- Carries one small lever switch in a centrifuge's lid lock and lets the fitter set where it switches. Each lock has two, so 4,000 a year.
- Datum: midpoint between the switch's two mounting holes, y toward its lever.
- Switch: body 19.8 x 10.2 mm and 6.4 mm high, lying flat, from y = −2.9 to 7.3 mm. Its holes are 2.35 mm wide at x = ±4.75 mm. Solder tags reach back to y = −9.3 mm.
- Lock frame, underneath: 2 mm steel with two M3 threads at x = ±4.75, y = −15 mm in the middle setting. It is closed under the switch, so no nut or screw end can go there.
- Setting range: 1.5 mm each way along y, done with the switch mounted and wired.
- The lever needs only 0.5 N, but the setting must hold for years of daily use.

The switch has to move as a unit and then stay put, so it sits on a small slide of its own: a plate of 20 x 26 mm with two slots. They are 3.4 mm wide and 6.4 mm long, which gives an M3 screw the 1.5 mm each way. Once tight, the two screws also keep the plate from twisting. While they are loose it can turn about 17° either way, since the slots run side by side, so the fitter holds it square while tightening. They lie behind the solder tags, so the screws can be reached with the switch wired.

Thickness follows from the switch's screws. An M2 x 10 passes a 0.5 mm washer and 6.4 mm of switch, and 3.1 mm remain. In a 4 mm plate these find a full thread and end 0.9 mm above the frame, so the plate still slides. In a 2 mm plate they would stick out and hold it off the frame. The M3 x 6 setting screws pass the same 4 mm and fill the frame's 2 mm of thread.

With 0.5 N on the lever, strength plays no part. Plain S235 is laser-cut, drilled and tapped M2, and zinc-plated. The 1.6 mm core holes are drilled because they are too fine for the laser in 4 mm plate.

CAD program (FreeCAD, mm):

```python
"""Switch plate."""

import FreeCAD as App
import Part
from FreeCAD import Vector

SWITCH_HOLES, SWITCH_PLATE_T, SWITCH_SLOT_Y, SWITCH_SET = (-4.75, 4.75), 4, -15, 1.5  # each switch is set by the slots of its plate


def slot(x, y, travel, width):
    """A slot along Y, centred on (x, y), with its end centres travel apart."""
    r, s = width / 2, travel / 2
    a, b = Vector(x + r, y - s, 0), Vector(x + r, y + s, 0)
    c, d = Vector(x - r, y + s, 0), Vector(x - r, y - s, 0)
    wire = Part.Wire([
        Part.LineSegment(a, b).toShape(),
        Part.Arc(b, Vector(x, y + s + r, 0), c).toShape(),
        Part.LineSegment(c, d).toShape(),
        Part.Arc(d, Vector(x, y - s - r, 0), a).toShape(),
    ])
    return Part.Face(wire).extrude(Vector(0, 0, SWITCH_PLATE_T))


bottom = SWITCH_SLOT_Y - 7
plate = Part.makeBox(20, 4 - bottom, SWITCH_PLATE_T, Vector(-10, bottom, 0))
corners = [e for e in plate.Edges if e.BoundBox.ZLength > SWITCH_PLATE_T / 2]
plate = plate.makeFillet(2, corners)

for x in SWITCH_HOLES:
    plate = plate.cut(Part.makeCylinder(1, SWITCH_PLATE_T, Vector(x, 0, 0)))
    plate = plate.cut(slot(x, SWITCH_SLOT_Y, 2 * SWITCH_SET, 3.4))

result = plate
Part.show(result)
```
